The two halves of a small pipe clamp swing on this part. They are opened by hand whenever the joint is broken.

- Four interleaved knuckles, each about 3.6 mm wide with 0.45 mm gaps, have 4.5 mm drilled holes.
- From the outer face of the first knuckle, they start at 0, 4.1, 8.2 and 12.3 mm, and the last ends at 15.9 mm.
- The first and third belong to one half, the second and fourth to the other.
- The part must stay in by itself, without rings or rivets, and let the halves turn freely.
- The clamp's tightening puts up to 1,050 N across the hinge.
- Damp room air; the knuckles are aluminium.

Yearly need: 3,000.

It has to grip in one knuckle and turn in the rest, so I give it two diameters. The first 3 mm is knurled to 4.65 mm, to press into the first knuckle's 4.5 mm hole. The knurl stops inside that knuckle's 3.6 mm, and a short taper, 0.6 mm long, leads down to a 4.42 mm shank that runs free in the other three with 0.08 mm of play. The taper ends within the first knuckle too: after a 3.5 mm knurl it would stand in the gap, up to 4.61 mm thick, and the second knuckle could slide onto it and bind.

The knurl is this large because a drill easily cuts a 4.5 mm hole 0.05 mm large. A 4.54 mm knurl is then 0.01 mm loose, and the pin can work its way out; 4.65 mm still bites by 0.1 mm in such a hole.

It goes in shank first, so only the last 3.4 mm needs force. The length is 16 mm, practically flush with the knuckles at both ends. Both ends are chamfered 0.3 mm.

With four alternating knuckles the worst shear plane carries half of the load: 525 / 15.3 mm² = 34 MPa. That leaves the material free, and I take 303 stainless, which turns easily and doesn't rust in damp air.

CAD program (CadQuery, mm):

```python
"""Hinge pin. Knurled into the first knuckle, free in the other three.

The knurled end, at the first knuckle's outer face, is z = 0, and the shank points down.
"""

import cadquery as cq

EDGE = 0.3  # broken edges
PRESS = 0.15  # bites even in a hole drilled 0.05 large
SLIP = 0.04
PIN_D, PIN_L, PIN_GRIP = 4.5, 16, 3  # the taper after the grip ends inside the first knuckle

shank, head = PIN_D - 2 * SLIP, PIN_D + PRESS

result = (
    cq.Workplane("XZ")
    .moveTo(0, -PIN_L)
    .lineTo(shank / 2, -PIN_L)
    .lineTo(shank / 2, -PIN_GRIP - 2 * EDGE)
    .lineTo(head / 2, -PIN_GRIP)
    .lineTo(head / 2, 0)
    .lineTo(0, 0)
    .close()
    .revolve(360, (0, 0), (0, 1))
    .faces("<Z or >Z")
    .edges()
    .chamfer(EDGE)
)
```
